A motor driver sits in a round bay on the outer face of an exoskeleton's hip drive. Close the bay and carry away the heat of the driver's transistors.

Origin at the bay's centre on its rim; z outward, y toward the plugs.

- Bay wall: 71 mm outside, 68 inside.
- Six M2 threads, 5.5 deep, in lobes 5 wide on the inside of the wall, on a 63 mm circle at 0°, 50°, 130°, 180°, 240° and 300°. Cap screws M2 x 5, heads 3.8 across and 2 high.
- Transistor tops at z = -4, in a strip 30 x 6 centred on y = -16. A soft thermal pad, 1.5 thick and 6 W/m K, is to be squeezed to 1.
- Plugs pull out along y; keep everything beyond y = 31.5 open.
- The power plug's socket is 9.9 wide, centred on x = 0, and runs from y = 22 to 31. Its top is level with the rim.
- Nothing may stand more than 4 mm above the rim, screw heads included, as the wearer's arms brush past.
- 20 a year; indoors.

Heat decides the material: 6061 aluminium, milled from plate and anodised. A boss of 30 x 6 reaches 3 mm down into the bay and leaves the 1 mm the pad needs. The pad then costs 0.001 / (6 x 0.00018) = 0.9 K for each watt.

The disc is 71 mm across, to match the wall, and 3 mm thick. A recess 1.8 deep takes about 8 g out of the middle. It stops short of the boss, so that heat spreads from there into the full thickness.

The screws lie only 4 mm inside the edge. I give each a notch 5 wide and 2 deep that runs out through the rim. The heads end flush, with 1 mm of metal beneath them and 4 mm of thread engaged.

A straight cut at y = 31.5 leaves the plugs free to grip.

The power socket's top is level with the rim. Between the recess and the straight cut a flat underside would lie on it with no gap, and a socket slightly too high would keep the cover off the rim. So a groove 11 wide and 0.5 deep runs in the underside there, centred on x = 0, from the recess out through the cut. It leaves 0.5 mm above the socket and 0.55 mm on each side, with 2.5 mm of metal over it.

CAD program (build123d, mm):

```python
"""Driver cover. The bay's rim, z = 0 in the brief, is at z = 33 here."""

import math
from build123d import *

BAY_D = 71
BAY_TOP = 33
PORT_Y = 31.5
COVER_T, COVER_PCD, COVER_ANGLES = 3, 63, (0, 50, 130, 180, 240, 300)
COVER_NOTCH_W = 5
COVER_NOTCH_H = 2
COVER_RECESS_D = 54
COVER_RECESS_H = 1.8
SOCKET_GROOVE = (11, 0.5)  # width and depth; it clears the power socket, whose top is level with the rim
BRIDGE_Y, FET_H, GAP_PAD = -16, 1, (30, 6, 1)  # the MOSFETs pass their heat through a soft pad to a boss of the cover
EDGE = 0.3  # lead-in and edge break
DRIVER_Z = 26.8
DRIVER_T = 1.2
CLEAR = {2: 2.4, 2.5: 2.9, 3: 3.4, 4: 4.5, 5: 5.5, 6: 6.6}
UP = (Align.CENTER, Align.CENTER, Align.MIN)


def polar(radius, angle):
    return radius * math.cos(math.radians(angle)), radius * math.sin(math.radians(angle))


def turned(profile):
    """A solid of revolution about z through (diameter, z) or (diameter, z, chamfer)."""
    with BuildPart() as part:
        with BuildSketch(Plane.XZ) as section:
            with BuildLine():
                Polyline([(p[0] / 2, p[1]) for p in profile], close=True)
            make_face()
            for d, z, *edge in profile:
                if edge:
                    chamfer(section.vertices().sort_by_distance((d / 2, z, 0))[0], edge[0])
        revolve(axis=Axis.Z)
    return part.part


COVER_HOLES = [polar(COVER_PCD / 2, a) for a in COVER_ANGLES]
COVER_TOP = BAY_TOP + COVER_T
DRIVER_TOP = DRIVER_Z + DRIVER_T
COVER_BOSS_Z = DRIVER_TOP + FET_H + GAP_PAD[2]


def on_face(holes, z, turn=Rot(0, 0, 0)):
    return [Pos(x, y, z) * turn for x, y in holes]


def cover_notch():
    with BuildSketch() as notch:
        with Locations((COVER_PCD / 2 + COVER_NOTCH_W, 0)):
            SlotCenterToCenter(2 * COVER_NOTCH_W, COVER_NOTCH_W)
    return notch.face()


def cover_recess():
    with BuildSketch() as recess:
        Circle(COVER_RECESS_D / 2)
        with Locations((0, BRIDGE_Y + GAP_PAD[1])):
            Rectangle(BAY_D, BAY_D, align=(Align.CENTER, Align.MAX), mode=Mode.SUBTRACT)
        fillet(recess.vertices().group_by(Axis.Y)[0], 6)
    return recess.face()


def cover_boss():
    with BuildSketch() as boss:
        with Locations((0, BRIDGE_Y)):
            RectangleRounded(*GAP_PAD[:2], 1)
    return boss.face()


with BuildPart() as cover:
    add(turned([(0, BAY_TOP), (BAY_D, BAY_TOP), (BAY_D, COVER_TOP, EDGE), (0, COVER_TOP)]))
    with BuildSketch(Plane.XY.offset(BAY_TOP)):
        add(cover_recess())
    extrude(amount=COVER_RECESS_H, mode=Mode.SUBTRACT)
    with BuildSketch(Plane.XY.offset(BAY_TOP)):
        add(cover_boss())
    extrude(amount=COVER_BOSS_Z - BAY_TOP)
    with Locations((0, 0, BAY_TOP)):  # from the recess out through the straight cut
        Box(SOCKET_GROOVE[0], BAY_D, SOCKET_GROOVE[1], align=(Align.CENTER, Align.MIN, Align.MIN), mode=Mode.SUBTRACT)
    with Locations((0, PORT_Y, BAY_TOP)):
        Box(BAY_D, BAY_D, COVER_T, align=(Align.CENTER, Align.MIN, Align.MIN), mode=Mode.SUBTRACT)
    with BuildSketch(Plane.XY.offset(COVER_TOP)):
        with Locations(*[Rot(0, 0, a) for a in COVER_ANGLES]):
            add(cover_notch())
    extrude(amount=-COVER_NOTCH_H, mode=Mode.SUBTRACT)
    with Locations(*on_face(COVER_HOLES, BAY_TOP)):
        Cylinder(CLEAR[2] / 2, COVER_T, align=UP, mode=Mode.SUBTRACT)

result = cover.part
```
